In a screw lift for a mobile robot, this part carries the thrust of a ball nut up to the lifting frame; weight matters, as it travels with the frame. Taking the upper face of the nut's 58 mm flange as datum, the nut's 36 mm body rises 41 mm and must be centred, six 6.6 mm flange holes lie on a 47 mm circle at 45, 90, 135, 225, 270 and 315°, and the frame's shim begins at 100 mm, with four M6 screws from above on another 47 mm circle, at 45, 135, 225 and 315°. The 20 mm lifting screw and its 24 mm end cap pass through the middle, the thrust is 1.6 kN in use and 2.75 kN at a hard stop, and 1,600 are needed a year.

The sleeve is a 100 mm column with a screw and its cap passing through it, so a thick tube is the natural shape. I turn it from 6061-T6 tube, 58 mm outside and 36 mm inside. It weighs 0.43 kg; in steel it would be about 1.2 kg.

Strength does not set the wall. The section is π/4 x (58² - 36²) = 1,624 mm², so 2.75 kN gives only 1.7 MPa. The 11 mm wall is there for the M6 threads on the 47 mm circle, which leave 2.5 mm of metal on each side.

The bore centres the nut's body and clears the 24 mm cap by 6 mm all round. It is bored right through in one chucking, so it stays straight along its length.

Six threads at the bottom and four at the top are 14 mm deep, more than twice the screw's diameter, because aluminium threads are weaker than the screws.

The model, in FreeCAD:

```python
"""Nut sleeve."""

import math
import FreeCAD as App
import Part
from FreeCAD import Vector

SLEEVE_SHIM = 1  # on each sleeve; made up of leaves to between 0.4 and 1.6, in steps of 0.1, so that all four bear alike
NUT_Z = 96
NUT_D = 36
NUT_FLANGE_D = 58
NUT_FLANGE_T = 10
NUT_PCD = 47
NUT_ANGLES = (0, 45, 135, 180, 225, 315)
SLEEVE_BORE = NUT_D  # H7: the nut is piloted in its sleeve
FRAME_Z = 207
PITCH = {3: 0.5, 4: 0.7, 5: 0.8, 6: 1, 8: 1.25, 20: 1.5}
CORE = {3: 2.5, 4: 3.3, 5: 4.2, 6: 5, 8: 6.8}
UP, DOWN = Vector(0, 0, 1), Vector(0, 0, -1)


def polar(radius, angle):
    return radius * math.cos(math.radians(angle)), radius * math.sin(math.radians(angle))


def ring(pcd, count, start=0):
    return [polar(pcd / 2, start + 360 * k / count) for k in range(count)]


def tapped(part, size, depth, spots, z, direction):
    """Blind threads, drilled three pitches deeper."""
    for x, y in spots:
        place = Vector(x, y, z)
        part = part.cut(Part.makeCylinder(size / 2, depth, place, direction))
        part = part.cut(Part.makeCylinder(CORE[size] / 2, depth + 3 * PITCH[size], place, direction))
    return part


def break_edges(part, size):
    """Chamfers the circular edges."""
    return part.makeChamfer(size, [e for e in part.Edges if isinstance(e.Curve, Part.Circle)])


SLEEVE_L = FRAME_Z - SLEEVE_SHIM - NUT_Z - NUT_FLANGE_T
NUT_SCREWS = [polar(NUT_PCD / 2, a + 90) for a in NUT_ANGLES]

sleeve = Part.makeCylinder(NUT_FLANGE_D / 2, SLEEVE_L)
sleeve = sleeve.cut(Part.makeCylinder(SLEEVE_BORE / 2, SLEEVE_L + 2, Vector(0, 0, -1)))
sleeve = break_edges(sleeve, 0.5)
sleeve = tapped(sleeve, 6, 14, NUT_SCREWS, 0, UP)
sleeve = tapped(sleeve, 6, 14, ring(NUT_PCD, 4, 45), SLEEVE_L, DOWN)

result = sleeve
Part.show(result)
```
